We need the lamination for a two-phase, 1.8° stepper motor with a 42 mm square frame: 44 of them make a stack 22 mm long, which comes to 220,000 a year. Taking the motor's centre line as datum, a rotor of 25.88 mm with 50 teeth turns inside with 0.06 mm of air all round, bells at both ends locate in the same bore by 25.98 mm spigots, and four M3 screws pass through on a 31 mm square to clamp the stack. Eight coils, each of 28 turns of 0.5 mm wire, are laid by a needle from the bore into slots with 0.6 mm plastic liners, and the stack must hold together by itself before it is wound.

A progressive die is the only sensible way to 220,000 sheets, in 0.5 mm M400-50A. Eight poles share the circle at 45° each, and six teeth at the rotor's 7.2° pitch fill 43.2° of that. The gaps between teeth are 1 mm wide and 0.65 mm deep.

Each pole is 4.2 mm wide. Its flux splits both ways into the yoke, which needs 2.1 mm and has 2.5 at the flats. The shoes grow from about 1 mm at their tips to 2 mm at the pole, because each tooth adds its flux on the way in. Between shoes a 1.3 mm mouth lets the needle through.

Four half-sheared pegs, 1.5 mm across and 0.25 mm high, press into pits in the next sheet, so the stack leaves the die in one piece. If all sheets had pegs, each stack would lock to the next, and its end pegs would stand out 0.25 mm: in every 44th sheet, which the program builds with END_SHEET set to True, the die punches them right through, as 1.5 mm holes. The bore is 26 mm, honed to H7 as a stack, since loose sheets would never line up to hold the gap. A die made to that size would leave nothing to hone, so the sheet is drawn as it is punched, with a bore of 25.94 mm, for 0.03 mm of stock a side.

The part in CadQuery (millimetres):

```python
"""Stator sheet."""

from math import cos, radians, sin
import cadquery as cq

FRAME = 42
HOLE_SQUARE = 31
TIE_HOLE_D = 3.4
SHEET = 0.5
STACK_CORNER = 6.5
STACK_ROUND = 4
DIE_ROLL = 0.1
BORE_D, POLES, POLE_TEETH, POLE_W = 26, 8, 6, 4.2
HONING = 0.03  # the die leaves so much a side in the bore, and the stack is honed to BORE_D
SHOE_TIP, SHOE_ROOT, YOKE, SLOT_ROUND, SLOT_MOUTH = 14, 15, 18.5, 1.5, 1.3  # a shoe thickens toward its pole, as its teeth's flux adds up
TOOTH_GAP, TOOTH_DEPTH = 1, 0.65
PEG_D = 1.5
PEG_H = 0.25
PEG_GRIP = 0.02
END_SHEET = False  # True for every 44th sheet, whose pegs are punched right through, so that the stacks part
STATOR_PEG_AT = (11.8, 18.2)
ROTOR_TEETH = 50
QUARTERS = ((1, 1), (-1, 1), (-1, -1), (1, -1))
TIE_HOLES = [(x * HOLE_SQUARE / 2, y * HOLE_SQUARE / 2) for x, y in QUARTERS]
POLE_ANGLES = [k * 360 / POLES for k in range(POLES)]
TOOTH_PITCH = 360 / ROTOR_TEETH
STATOR_PEGS = [(i * STATOR_PEG_AT[0], j * STATOR_PEG_AT[1]) for i, j in QUARTERS]


def polar(r, angle):
    return r * cos(radians(angle)), r * sin(radians(angle))


def turned(x, y, angle):
    c, s = polar(1, angle)
    return x * c - y * s, x * s + y * c


def frame_corners(width, corner):
    return [turned(width / 2, side * (width / 2 - corner), 90 * k) for k in range(4) for side in (-1, 1)]


STATOR_GAPS = [pole + (k - POLE_TEETH / 2 + 1) * TOOTH_PITCH for pole in POLE_ANGLES for k in range(POLE_TEETH - 1)]
HALF_POLE = 180 / POLES
SLOT_SIDE = [turned(x, -POLE_W / 2, HALF_POLE) for x in (SHOE_ROOT, YOKE)]  # the pole's flank in the slot on +X
SLOT_CORNER = YOKE / cos(radians(HALF_POLE))


def slots():
    """The winding slots."""
    slot = (
        cq.Workplane("XY")
        .polyline([(SHOE_TIP, 0), *[(x, -y) for x, y in SLOT_SIDE], (SLOT_CORNER, 0), *SLOT_SIDE[::-1]])
        .close()
        .extrude(SHEET)
        .edges("|Z and >X")
        .fillet(SLOT_ROUND)
        .val()
    )
    return cq.Workplane("XY").polarArray(0, HALF_POLE, 360, POLES).eachpoint(lambda loc: slot.moved(loc))


# A square with chamfered, rounded corners.
sheet = (
    cq.Workplane("XY")
    .polyline(frame_corners(FRAME, STACK_CORNER))
    .close()
    .extrude(SHEET)
    .edges("|Z")
    .fillet(STACK_ROUND)
    .faces(">Z")
    .edges()
    .chamfer(DIE_ROLL)
)

bore = cq.Workplane("XY").circle(BORE_D / 2 - HONING).extrude(SHEET)
mouths = cq.Workplane("XY").polarArray(SHOE_TIP, HALF_POLE, 360, POLES).rect(4, SLOT_MOUTH).extrude(SHEET)
tooth_gaps = (
    cq.Workplane("XY")
    .pushPoints([cq.Location(cq.Vector(*polar(BORE_D / 2, angle), 0), cq.Vector(0, 0, 1), angle) for angle in STATOR_GAPS])
    .rect(2 * TOOTH_DEPTH, TOOTH_GAP)
    .extrude(SHEET)
)
tie_holes = cq.Workplane("XY").pushPoints(TIE_HOLES).circle(TIE_HOLE_D / 2).extrude(SHEET)
sheet = sheet.cut(slots()).cut(bore).cut(mouths).cut(tooth_gaps).cut(tie_holes)

if not END_SHEET:
    sheet = sheet.union(
        cq.Workplane("XY").pushPoints(STATOR_PEGS).circle((PEG_D + PEG_GRIP) / 2).extrude(-PEG_H)
    )
sheet = sheet.cut(
    cq.Workplane("XY", origin=(0, 0, SHEET))
    .pushPoints(STATOR_PEGS)
    .circle(PEG_D / 2)
    .extrude(-2 * SHEET if END_SHEET else -PEG_H)
)

result = sheet
```
